The last gear of a sealed servo is also its output shaft. Heights in mm, from the lower bearing's underside.

- Lower bearing 6 x 10 x 2.5, at 0, its bore on a fixed boss. Upper bearing, same size, from 8 to 10.5, held by its outside.
- Sealing ring on 6 mm, 10.6 to 11.4. Cover ends at 12.
- Horns: 25-tooth spline, 5.9 across, sockets 3.5 deep, M3 screw.
- Driving pinion: 11 teeth, module 0.5, 20 degrees, shift +0.45, 11 away, from 1.9 to 5.7. Above it a wheel, 7.24 in radius, up to 7.6.
- A feedback coupler, 5.48 across, 3.88 over flats, 3 long, presses in from below.
- Fixed stops above 5.7, beyond 5.2 radius, their faces 1.2 off the centre line, must end travel at ±90 degrees.
- 2.55 N m at stall; water at the spline.
- 100,000 a year.

Spline, teeth, stop lug and flatted socket on one axis would take many cuts, so the gear is metal injection moulded. Stainless 420 resists water and hardens to 52 HRC for the 309 N tooth load.

The wheel has 33 teeth, 3.5 mm high. The lower bearing sits inside its 13.6 mm hub and 0.7 mm into the wheel, in a seat of 9.99 mm for a press fit. The neck is 7 mm across at the top, which just passes the neighbouring wheel, and ends 0.2 mm below the upper bearing as end play.

The M3 drilling stops 3.1 mm above the socket, so water can't pass through the middle. Round the thread the spline's root sees about 104 MPa in torsion.

The 2.4 mm wide lug meets the stops at 90 degrees, and the socket's flats lie in line with it to set the zero. The wheel is cored from above to even out the walls. After hardening, only the two bearing seats are ground.

CAD program (CadQuery, mm):

```python
"""Output gear."""

from math import acos, cos, pi, radians, sin, tan
import cadquery as cq

JOINT_Z = 27.6
LEAD_IN = 0.3
EDGE_BREAK = 0.2
DRAFT, TAPER = 1, 0.1  # of moulded walls in degrees; of moulded posts and holes on the radius
MODULE, COUNT, SHIFT, BACKLASH = 0.5, 33, -0.45, 0.01
PRESSURE_ANGLE = 20
PITCH_R = MODULE * COUNT / 2
TIP_R = PITCH_R + MODULE * (1 + SHIFT)
ROOT_R = PITCH_R + MODULE * (SHIFT - 1.25)

FLANGE_H = 0.3
GEAR_GAP = 0.4
END_PLAY = 0.2
WHEEL_1_H = 1
PINION_1_L = 3.3
PINION_3_L = 5.7
DECK_SINK = 0.8  # floor of the gear deck below the case's upper joint; the gear levels below count from that floor
DECK_Z = JOINT_Z - DECK_SINK
GEAR_1_Z = FLANGE_H
GEAR_2_Z = GEAR_1_Z + WHEEL_1_H + GEAR_GAP
GEAR_3_Z = GEAR_1_Z + PINION_1_L
GEARS_TOP = GEAR_3_Z + PINION_3_L
OUTPUT_Z, UPPER_BEARING_Z = GEAR_2_Z, GEARS_TOP + GEAR_GAP
BEARING_BORE, BEARING_D, BEARING_H = 6, 10, 2.5
RELIEF_D = 8.8
RELIEF_H = 0.2
GEAR_SEAT_D = BEARING_D - 0.01
SPLINE_TEETH, SPLINE_D, SPLINE_ROOT_D, SPLINE_LAND = 25, 5.9, 5.2, 0.2  # 25T standard servo spline
SPLINE_L, SPLINE_CHAMFER, SPLINE_DRAFT, SPLINE_TIP_Z = 4.4, 0.55, 0.25, 44.5
OUTPUT_H = SPLINE_TIP_Z - DECK_Z - OUTPUT_Z
HUB_D, HUB_H, OUTPUT_WHEEL_H, NECK_D = 13.6, 1.8, 3.5, 7
WEB_D, WEB_DEPTH = 12, 1.4  # the wheel is cored from above
WHEEL_TOP, NECK_TOP = HUB_H + OUTPUT_WHEEL_H, UPPER_BEARING_Z - END_PLAY - OUTPUT_Z
HORN_THREAD, HORN_THREAD_L, HORN_DRILL, HORN_DRILL_L, HORN_SINK_D = 3, 5.5, 2.5, 7, 3.5  # M3 horn screw
SOCKET_D, SOCKET_AF, SOCKET_L = 5.4, 3.8, 3.2  # two flats in line with the stop lug key the feedback zero
SOCKET_Z = BEARING_H + RELIEF_H
STOP_W, STOP_H, STOP_R, STOP_BEVEL = 2.4, 2.3, 8.3, 0.9  # stop lug


def polar(radius, angle):
    return radius * cos(angle), radius * sin(angle)


def gear_outline():
    """Involute teeth with rounded roots. A gap points along +x."""
    alpha, pitch = radians(PRESSURE_ANGLE), 2 * pi / COUNT
    base = PITCH_R * cos(alpha)
    thickness = MODULE * (pi / 2 + 2 * SHIFT * tan(alpha)) - BACKLASH

    def half_angle(radius):
        roll = acos(min(base / radius, 1))
        return thickness / (2 * PITCH_R) + tan(alpha) - alpha - tan(roll) + roll

    foot = ROOT_R + 0.2 * MODULE
    flank = [foot + (TIP_R - foot) * k / 4 for k in range(5)]
    edges = []
    for k in range(COUNT):
        middle = (k + 0.5) * pitch
        points = [polar(r, middle - half_angle(r)) for r in flank] + [polar(TIP_R, middle)]
        points += [polar(r, middle + half_angle(r)) for r in flank[::-1]]
        points += [polar(ROOT_R, middle + pitch / 2), polar(foot, middle + pitch - half_angle(foot))]
        points = [cq.Vector(*point) for point in points]
        edges += [cq.Edge.makeThreePointArc(*points[i:i + 3]) for i in range(0, len(points) - 2, 2)]
    return cq.Wire.assembleEdges(edges)


def spline_corners():
    """The serration of the output shaft: flat tips and V grooves."""
    pitch, land = 2 * pi / SPLINE_TEETH, SPLINE_LAND / SPLINE_D
    tooth = [(SPLINE_D / 2, -land), (SPLINE_D / 2, land), (SPLINE_ROOT_D / 2, (pitch - land) / 2), (SPLINE_ROOT_D / 2, (pitch + land) / 2)]
    return [polar(radius, k * pitch + angle) for k in range(SPLINE_TEETH) for radius, angle in tooth]


def turned(corners):
    """A half section of (radius, height) corners, revolved about z."""
    return cq.Workplane("XZ").polyline(corners).close().revolve(360, (0, 0, 0), (0, 1, 0))


# The stop lug lies toward -x, the driving pinion toward +x.
spline_z, tip = OUTPUT_H - SPLINE_L, SPLINE_D / 2 - SPLINE_CHAMFER
journal, seat = BEARING_BORE / 2, GEAR_SEAT_D / 2

spline = (
    cq.Workplane("XY", origin=(0, 0, spline_z - EDGE_BREAK))  # the teeth run down into the journal's chamfer, so that they leave the mould
    .polyline(spline_corners()).close()
    .extrude(SPLINE_L + EDGE_BREAK, taper=SPLINE_DRAFT)
    .cut(turned([(tip, OUTPUT_H), (tip + 1, OUTPUT_H - 1), (tip + 1, OUTPUT_H)]))
)
shaft = turned([(0, 0), (HUB_D / 2, 0), (HUB_D / 2, HUB_H), (NECK_D / 2 + TAPER, HUB_H), (NECK_D / 2, NECK_TOP), (journal, NECK_TOP),
                (journal, spline_z - EDGE_BREAK), (journal - EDGE_BREAK, spline_z), (0, spline_z)])
wheel = (
    cq.Workplane("XY")
    .add(gear_outline()).toPending()
    .extrude(OUTPUT_WHEEL_H)
    .translate((0, 0, HUB_H))
)
web_section = (
    cq.Sketch()
    .circle(WEB_D / 2)
    .circle(NECK_D / 2 + LEAD_IN, mode="s")
    .push([(-WEB_D / 2, 0)])
    .rect(WEB_D, STOP_W + 2 * LEAD_IN, mode="s")
)
web = cq.Workplane("XY", origin=(0, 0, WHEEL_TOP)).placeSketch(web_section).extrude(-WEB_DEPTH, taper=DRAFT)
bearing = turned([(0, 0), (BEARING_D / 2 + EDGE_BREAK, 0), (seat, EDGE_BREAK), (seat, BEARING_H), (RELIEF_D / 2, BEARING_H),
                  (RELIEF_D / 2, SOCKET_Z), (0, SOCKET_Z)])
two_flats = cq.Sketch().circle(SOCKET_D / 2).rect(SOCKET_D, SOCKET_AF, mode="i")
socket = cq.Workplane("XY", origin=(0, 0, SOCKET_Z)).placeSketch(two_flats).extrude(SOCKET_L)
lug = (
    cq.Workplane("XZ")
    .polyline([(-STOP_R, WHEEL_TOP), (-BEARING_BORE / 2, WHEEL_TOP), (-BEARING_BORE / 2, WHEEL_TOP + STOP_H),
               (-STOP_R + STOP_BEVEL, WHEEL_TOP + STOP_H), (-STOP_R, WHEEL_TOP + STOP_H - STOP_BEVEL)])
    .close()
    .extrude(STOP_W / 2, both=True)
)

gear = spline.union(shaft).union(wheel).cut(web).cut(bearing).cut(socket).union(lug)
gear = gear.faces(">Z").workplane().cskHole(HORN_DRILL, HORN_SINK_D, 90, HORN_DRILL_L)
gear = gear.faces(">Z").workplane().hole(HORN_THREAD, HORN_THREAD_L)

result = gear
```
